Once per turn, a ring has to interrupt a fixed optical switch to mark its home position. Design the piece on the ring that does it.

Measure from the ring's flat rear face and its axis. The switch is a fork whose tips stand 3.5 mm behind that face. Its slot is 3.2 mm wide, centred on radius 38.5 mm and 6 mm deep; the fork itself covers radii 32.3 to 44.7. The piece should reach at least 4 mm into the slot. Everything else that turns under the fork, screw heads included, must stay below the tips.

The face has two M2.5 threads at radius 43.2, 5 mm either side of the centre line. Their screws have a washer and head 1.9 mm high together. A wall of 94 mm diameter surrounds the face. The fitter must be able to shift the home position by 0.8 mm either way. There is no load beyond slow turning. Yearly need: 400.

Height under the fork decides the sheet. With 0.8 mm steel, the foot, washer and head stack to 2.7 mm, which leaves 0.8 mm below the fork's tips.

The flag is laser-cut from DC01, its vane bent up at a right angle, then blackened, so it blocks the light and reflects little. The vane is 6 mm wide and 8.3 mm high. It enters the slot by 4.8 mm and stops 1.2 mm short of its bottom, with 1.2 mm of air on each side.

The foot spreads to 18.4 mm to take both screws. Its outer corners are chamfered by 1 mm, because square ones would reach radius 46.9 and all but touch the surrounding wall at 47.

The screw holes are slots, 4.4 mm long along the direction of travel. An M2.5 screw leaves 0.95 mm of shift either way.

CAD program (build123d, mm):

```python
"""Home flag. x = 0 is the middle of the vane."""

from build123d import *

CLEAR = {2: 2.4, 2.5: 2.9, 3: 3.4, 4: 4.5, 5: 5.5}
HOUSING_W = 60.6
SHEET = 1.2
BEND_R = 1.2
BRACKET_T = 2
FORK_H = 12.4
FLAG_R = HOUSING_W / 2 + BRACKET_T + FORK_H / 2
FLAG_T = 0.8
FLAG_W, FLAG_H = 6, 8.3
FLAG_FOOT = (40.3, 46)
FLAG_FOOT_W = 18.4
FLAG_HOLES = [(43.2, -5), (43.2, 5)]
FLAG_SLOT_L = 4.4


def fold(plane, middle, thickness=SHEET, radius=BEND_R):
    """The sketch of a bent sheet, from the corners of its middle line."""
    with BuildSketch(plane) as section:
        with BuildLine():
            FilletPolyline(middle, radius=radius + thickness / 2)
        trace(line_width=thickness)
    return section.sketch


inner, outer = (r - FLAG_R for r in FLAG_FOOT)
with BuildPart() as flag:
    extrude(fold(Plane.XZ, [(0, FLAG_H), (0, FLAG_T / 2), (inner, FLAG_T / 2)], FLAG_T, FLAG_T), FLAG_W / 2, both=True)
    with BuildSketch() as foot:
        with Locations((inner, 0)):
            Rectangle(outer - inner, FLAG_FOOT_W, align=(Align.MIN, Align.CENTER))
        chamfer(foot.vertices().group_by(Axis.X)[-1], 1)
        with Locations([(r - FLAG_R, y) for r, y in FLAG_HOLES]):
            SlotOverall(FLAG_SLOT_L, CLEAR[2.5], rotation=90, mode=Mode.SUBTRACT)
    extrude(amount=FLAG_T)

result = flag.part
```
